- Carries a camera on its front and a voltage converter on its back, beside a robot car's mast.
- Datum: the tab's lower edge at the mast's centre line; x to the car's left, y up.
- Mast: 30 mm wide, in front of the tab. Its back has a housing 0.8 mm deep for a plate from x -5 leftward, 32 mm high, with an 8 mm high tail to the right. Over the tail the housing is 10.5 mm high.
- Converter: 65 g, warm. Two 2.9 x 9.5 mm tapping screws at (-16, 4) and (40, 4) pass its 1.6 mm board and 3 mm spacers.
- Camera: 10 g, board 27 x 40.5 mm, centre (33.5, 11). Two rows of eight pins at 2.54 mm pitch, x 22.1 and 44.9, centred at y 18.5. They reach 5.5 mm behind the plane that the camera rests on.
- Jolts of three times the weight; indoors.
- 200 a year.

Two units share one plate back to back, so its thickness has to suit both. The screws have 9.5 - 1.6 - 3 = 4.9 mm left to bite. In 5 mm foamed PVC they end 0.1 mm short of the front. The cone point takes about 2.6 mm of the bite, so some 2.3 mm of full thread holds. That is pi x 2.9 x 2.3 = 21 mm² of foam, good for about 60 N a screw at a cautious 3 MPa. A jolt pulls at the converter with 0.065 x 9.81 x 3 = 1.9 N; levered over the spacers' rims, it draws each screw with less than 10 N. Such screws may be 0.8 mm over length, though, and the left one ends behind the camera: its tip can stand 0.7 mm out and hold the camera off the plate. Any tip that shows must be filed flush before the camera is glued on. Their pilot holes are 2.2 mm.

The camera's pins would keep it off the plate. Two slots, each 2 mm wide and 19.8 long, let them through, and the tips stand 0.5 mm out at the back, inside the 3 mm spacer gap.

The plate runs from x -5 to 48 and is 32 mm high, which backs both pin rows. The right screw lies beyond it, so a tail 8 mm high reaches to x -20.  The upper corner at the mast has a 2.5 mm radius, to suit its routed housing. The inside corner over the tail has the same radius, so that no crack starts there, and the housing's extra 2.5 mm of height clears it. A laser is ruled out by PVC's acid fumes.

The model, in FreeCAD:

```python
"""Camera tab."""

import FreeCAD as App
import Part
from FreeCAD import Vector

SHEET = 5  # foamed PVC
CORNER_R = 2.5  # the two corners at the mast
GROOVE = 2  # takes a row of pins
TAB_Y = (-5, 48)
TAB_Z = (76, 108)
TAB_TAIL = (-20, 8)  # reaches the converter's right screw: its end and its height
CONVERTER_PILOT = 2.2
PIN_PITCH = 2.54
CONVERTER_AT = (12, 95)  # its middle: to the car's left, and above the floor, from which TAB_Z and CAMERA_AT count too
CONVERTER_HOLES = (56, 30)  # apart; the two lower ones take screws
CAMERA_AT = (33.5, 87)
CAMERA_ROWS = (11.4, 7.5, 8.5)  # its two rows of eight pins: to each side, above the middle, behind the board
SIDES = (-1, 1)


def posts(z, *rows):
    """Cylinders (x, y, diameter, height) that stand on the level z."""
    return [Part.makeCylinder(d / 2, height, Vector(x, y, z)) for x, y, d, height in rows]


def grooves(lines):
    faces = []
    for start, end in lines:
        start, end = Vector(*start), Vector(*end)
        along = (end - start).normalize() * (GROOVE / 2)
        across = Vector(-along.y, along.x, 0)
        faces.append(Part.Face(Part.Wire([
            Part.Arc(start + across, start - along, start - across).toShape(),
            Part.LineSegment(start - across, end - across).toShape(),
            Part.Arc(end - across, end + along, end + across).toShape(),
            Part.LineSegment(end + across, start + across).toShape(),
        ])))
    return faces


def tab_plate():
    """x is the car's y, and y = 0 the tab's lower edge."""
    (right, left), (end, tail), height = TAB_Y, TAB_TAIL, TAB_Z[1] - TAB_Z[0]
    points = [(end, 0), (left, 0), (left, height), (right, height), (right, tail), (end, tail), (end, 0)]
    outline = Part.makePolygon([Vector(x, y, 0) for x, y in points])
    plate = Part.Face(outline).extrude(Vector(0, 0, SHEET))
    corners = [e for e in plate.Edges
               if abs(e.CenterOfMass.x - right) < 0.01 and abs(e.CenterOfMass.z - SHEET / 2) < 0.01]
    return plate.makeFillet(CORNER_R, corners)


def converter_holes():
    return [(CONVERTER_AT[0] + side * CONVERTER_HOLES[0] / 2, CONVERTER_AT[1] - CONVERTER_HOLES[1] / 2 - TAB_Z[0]) for side in SIDES]


def camera_slots():
    x, y, _ = CAMERA_ROWS
    return [[(CAMERA_AT[0] + side * x, CAMERA_AT[1] + y + end * 3.5 * PIN_PITCH - TAB_Z[0], 0) for end in SIDES] for side in SIDES]


tab = tab_plate()
tab = tab.cut([groove.extrude(Vector(0, 0, SHEET)) for groove in grooves(camera_slots())])
tab = tab.cut(posts(0, *[(x, y, CONVERTER_PILOT, SHEET) for x, y in converter_holes()]))

result = tab
Part.show(result)
```
